- Job: close the top of a lift's column and hold the fixed end of its ball screw.
- Datum: screw axis x = y = 0; front +x.
- Below, the column: four M5 screws at x -43.5 and 12.5, y ±63; two 4 mm dowels at x 9.5, y ±35.
- Screw bearings: a pair, 22 outside and 14 high together, standing 1.5 above the top face to centre a retainer. The retainer has four M4 on a 32 circle, at 45 degrees to x.
- Above, a housing: four M5 at x -41.5 and 13.5, y ±42; two 4 mm dowels at x -14, y ±42.
- Four M4 cap screws, heads 7 across, are driven upward through the plate at x ±17, y ±19.
- An end buffer hangs below on an M6 stud at x 29.5.
- Front cover: 117 wide, 3 thick, back face at x 41; M3 at y ±49, 5 below the top.
- Thrust: 360 N in service, 2,100 N if the drive is set wrongly.
- 200 a year, indoors.

Bearing height decides the thickness. The pair sits 12.5 deep, and a 4.5 shoulder below it carries downward thrust, the retainer's screws upward thrust, so the plate is 17 thick. Even 2,100 N shears that shoulder at only 2,100 / (π x 22 x 4.5) = 7 MPa. An 18 bore lets the screw through and leaves 2 mm of shoulder under the outer rings.

Milling from 6061-T6 plate suits this mix of accurate bores and threads. The outline is 94 x 144 with its front edge at x 44. A pocket 3 deep there takes the cover flush, with 0.4 of play in width.

Dowels to the housing are pressed into this plate. Those from the column enter reamed holes with 0.03 of play, so the plate can be lifted off.

The four 8 mm holes pass the M4 heads and their driver. Column screws are sunk 6, which keeps their heads below the top face. Fits are masked before anodising.

The model, in FreeCAD:

```python
"""Top plate."""

import math
import FreeCAD as App
import Part
from FreeCAD import Vector


def circle_of(pcd, angles):
    return [(pcd / 2 * math.cos(math.radians(a)), pcd / 2 * math.sin(math.radians(a))) for a in angles]


PITCH = {2: 0.4, 3: 0.5, 4: 0.7, 5: 0.8, 6: 1}
CLEAR = {2: 2.2, 3: 3.4, 4: 4.5, 5: 5.5, 6: 6.6}
COUNTERBORE = {2: 4.2, 3: 6.5, 4: 7.5, 5: 10, 6: 11}
TAP_DEEP = {3: 7.5, 4: 10, 5: 12}  # blind threads
EDGE, LEAD_IN = 0.5, 0.3  # chamfers on handled edges, and at the mouths of fits
REAM_STOCK, REAM_PAST = 0.2, 1  # the drill before a reamer is so much smaller, and goes so much deeper
SLIP = 0.03
PIN_TIGHT = 0.02
DOWEL_D = 4
DOWEL_IN = 6
DOWEL_ROOM = 4.5
PLATE_W = 144
FOOT_T = 13
END_SINK = 6  # counterbores of the column's M5 screws
COLUMN_L = 354
COLUMN_BACK = -50
COLUMN_TOP = FOOT_T + COLUMN_L
PORTS = [(x, y) for x in (-43.5, 12.5) for y in (-63, 63)]
COLUMN_DOWELS = [(9.5, y) for y in (-35, 35)]  # they put the bearing seat in line with the column
TOP_T, TOP_CORNER = 17, 4
DECK = COLUMN_TOP + TOP_T
COVER_X, COVER_T, COVER_W = 41, 3, 117
COVER_FRONT = COVER_X + COVER_T
COVER_PLAY = 0.4  # in the width of its seat
COVER_HOLE_EDGE = 5
COVER_TOP_HOLES = [(y, DECK - COVER_HOLE_EDGE) for y in (-49, 49)]
BUFFER_X = 29.5
BUFFER_M = 6
B608 = (8, 22, 7, 12.5)  # also the angular contact 708
SHOULDER_BORE = 18
THRUST_PROUD = 1.5
THRUST_TOP = DECK + THRUST_PROUD
THRUST_Z = THRUST_TOP - 2 * B608[2]
RETAINER_PCD = 32
RETAINER_HOLES = circle_of(RETAINER_PCD, range(45, 360, 90))
HOUSING_HOLES = [(x, y) for x in (-41.5, 13.5) for y in (-42, 42)]
HOUSING_DOWELS = [(-14, y) for x, y in HOUSING_HOLES[:2]]  # they line the housing up with the screw
CASE_HOLES = [(x, y) for x in (-17, 17) for y in (-19, 19)]
DRIVER_HOLE_D = 8  # for the M4 cap screws that are driven upward, and their driver
UP = Vector(0, 0, 1)
DOWN = Vector(0, 0, -1)
FRONT = Vector(1, 0, 0)


def on_x(x, points, way=FRONT, z=0):
    return [(Vector(x, u, z + v), way) for u, v in points]


def on_z(z, points, way=UP):
    return [(Vector(u, v, z), way) for u, v in points]


def bore(places, d, depth):
    return [Part.makeCylinder(d / 2, depth, point, way * -1) for point, way in places]


def tap(places, d):
    """Blind threads, drilled three pitches deeper."""
    depth = TAP_DEEP[d]
    return bore(places, d, depth) + bore(places, d - PITCH[d], depth + 3 * PITCH[d])


def counterbore(places, d, sink, depth):
    return bore(places, CLEAR[d], depth) + bore(places, COUNTERBORE[d], sink)


def seat(places, d, depth, lead_in=LEAD_IN):
    """A bore that fits, with its lead-in."""
    mouths = [Part.makeCone(d / 2 + lead_in, d / 2, lead_in, point, way * -1) for point, way in places]
    return bore(places, d, depth) + mouths


def ream(places, d, depth):
    return bore(places, d, depth) + bore(places, round(d - REAM_STOCK, 1), depth + REAM_PAST)


plate = Part.makeBox(COVER_FRONT - COLUMN_BACK, PLATE_W, TOP_T, Vector(COLUMN_BACK, -PLATE_W / 2, 0))
plate = plate.makeChamfer(TOP_CORNER, [e for e in plate.Edges if e.BoundBox.ZLength > TOP_T / 2])
plate = plate.makeChamfer(EDGE, [e for e in plate.Edges if e.BoundBox.ZLength < TOP_T / 2])

# the cover's seat
cover_seat_w = COVER_W + COVER_PLAY
plate = plate.cut(Part.makeBox(COVER_T, cover_seat_w, TOP_T, Vector(COVER_X, -cover_seat_w / 2, 0)))

holes = counterbore(on_z(TOP_T, PORTS), 5, END_SINK, TOP_T)
holes += seat(on_z(TOP_T, [(0, 0)]), B608[1], DECK - THRUST_Z)  # paired bearings
holes += bore(on_z(TOP_T, [(0, 0)]), SHOULDER_BORE, TOP_T)
holes += bore(on_z(TOP_T, [(BUFFER_X, 0)]), BUFFER_M, TOP_T)
holes += tap(on_z(TOP_T, RETAINER_HOLES), 4)
holes += tap(on_z(TOP_T, HOUSING_HOLES), 5)
holes += bore(on_z(TOP_T, CASE_HOLES), DRIVER_HOLE_D, TOP_T)
holes += ream(on_z(TOP_T, HOUSING_DOWELS), DOWEL_D - PIN_TIGHT, DOWEL_IN)
holes += ream(on_z(0, COLUMN_DOWELS, DOWN), DOWEL_D + SLIP, DOWEL_ROOM)
holes += tap(on_x(COVER_X, COVER_TOP_HOLES, z=-COLUMN_TOP), 3)

result = plate.cut(holes).removeSplitter()
Part.show(result)
```
